This is the left end wall of a sloping operator console, and it also holds the safety reset button.

Datum: the cabinet's face and the console's underside; distances are forward and up. The folded hood that it closes is 1.5 mm sheet with this outer profile: (2, 0), (2, 230), (20, 230), (200, 68), (200, 0), with 3 mm outside radii at its bends. The wall is welded to the hood's end and painted with it.

The button is a standard 22 mm type. Its body reaches 40 mm in from the wall's outer face, and its ring nut is 29 mm across. A touchscreen's body hangs 30 mm deep under the slope and comes within 18 mm of the wall. A bracket stands 52 mm in from the wall's outer face.

One per machine, 60 a year. Choose where the button goes.

The outline follows the hood's outer profile, with 3 mm corners to match its bends, so the weld runs along one even edge. The wall is 1.5 mm DC01 like the hood; equal thicknesses weld with little distortion. Laser cutting makes outline and hole together.

The button's place is decided by what is behind it. Its body is longer than the gap beside the touchscreen, so it must pass under that. I put the hole 60 mm forward and 95 up. Its axis is then 74 mm below the slope, measured square to it. Taking off the screen's 30 mm and the nut's 14.5 leaves 29 mm for fingers. The body's end stays 12 mm short of the bracket.

The hole is 22.3 mm, the standard cut-out. The wall is flat all round it, so the nut seats fully.

CAD program (CadQuery, mm):

```python
"""Reset cheek."""

import math
import cadquery as cq

SKIN, SHEET = 2, 1.5
CONSOLE_D = 200
CONSOLE_H = 230
CONSOLE_LIP = 68
CONSOLE_SLOPE = 42
CONSOLE_RUN = (CONSOLE_H - CONSOLE_LIP) / math.tan(math.radians(CONSOLE_SLOPE))
KEY_HOLE = 22.3
RESET_AT = (0, -60, 95)
CONSOLE_SIDE = [(-SKIN, CONSOLE_H), (CONSOLE_RUN - CONSOLE_D, CONSOLE_H), (-CONSOLE_D, CONSOLE_LIP), (-CONSOLE_D, 0)]


def make_console_cheek():
    return (
        cq.Workplane("YZ")
        .polyline([*CONSOLE_SIDE, (-SKIN, 0)])
        .close()
        .extrude(SHEET / 2, both=True)
        .edges("|X")
        .fillet(2 * SHEET)
    )


key_hole = cq.Workplane("YZ", origin=RESET_AT).circle(KEY_HOLE / 2).extrude(SHEET, both=True)

result = make_console_cheek().cut(key_hole)
```
